100 a year of the bar that joins two rod ends between a carrier's centre link and a front wheel's steering arm. The two ball centres must stand 118 mm apart, the length of the suspension arms, or the wheels change their toe as they rise.

Each rod end has a right-hand M12 male stud that ends 54 mm from its ball centre. The jam nut is 6 mm thick and 18 across its flats. It needs to sit between 26 and 32 mm from the ball centre to clear the eye.

With a wheel held fast at full lock, the servo's peak puts up to 4.2 kN through the bar, in pull or push. A mechanic must be able to hold it with a spanner while tightening the nuts, and set the toe in steps of 1 mm or less. It hangs low, in mud and spray.

The jam nuts fix the length: 118 − 2 × 32 = 54 mm. Hexagon bar of 19 mm across flats gives the spanner its grip along the whole piece, so it only needs sawing and tapping. I choose free-cutting 11SMnPb30, since most of the work is thread, and zinc-plate it against the spray.

A 10.2 mm hole runs right through. It is tapped M12 from both ends, each 24 mm deep: right-hand from one and left-hand from the other. The 6 mm between them take the lead of a tap, three threads or 5.3 mm, so neither tap cuts into the other's thread. Each stud goes in 22 mm, almost two diameters, and 2 mm of thread stay free beyond it for adjustment.

If both threads had the same hand, turning the bar alone wouldn't change the length. The mechanic would have to unbolt one eye and give it half a turn, which moves it by 0.875 mm. That is too coarse: toe is read across the 440 mm tyre, and the steering arm is 115 mm long, so half a turn shifts the toe by 0.875 × 440 / 115 = 3.3 mm, where 1 mm is allowed. With opposite hands, turning the bar changes the length by 3.5 mm a turn, and 25 degrees of it set the toe by 0.9 mm. For this, one rod end and one jam nut on each bar must be left-hand M12, and otherwise the same. I ask the steering's designer for them, 100 of each a year.

Beside the thread about 200 mm² of steel remain, so 4.2 kN makes 21 MPa. At this length the bar can't buckle. The thinnest wall, 3.5 mm at the flats, is there for the thread and the spanner.

CAD program (OpenSCAD, mm):

```openscad
// Tie rod.

$fn = 96;

ARM_LONG = 118;
ROD_END_OUT = 32;
TIE_HEX = 19;
TIE_CORE = 10.2;  // drilled right through
TIE_THREAD = 24;  // depth of the M12 thread in each end
TIE_LONG = ARM_LONG;  // as long as the arms and parallel to them, so the toe stays as the wheel rises

TIE_BAR = TIE_LONG - 2 * ROD_END_OUT;

// Round hole about the z axis, to that depth on both sides of height z.
module pierce(z, d, deep) {
    translate([0, 0, z])
        cylinder(d = d, h = 2 * deep, center = true);
}

module rod() {
    difference() {
        cylinder(r = TIE_HEX / 2 / cos(30), h = TIE_BAR, center = true, $fn = 6);
        pierce(0, TIE_CORE, TIE_BAR);
        for (s = [1, -1])  // right-hand thread, left-hand thread: turning the bar sets the toe
            pierce(s * TIE_BAR / 2, 12, TIE_THREAD);
    }
}

rod();
```
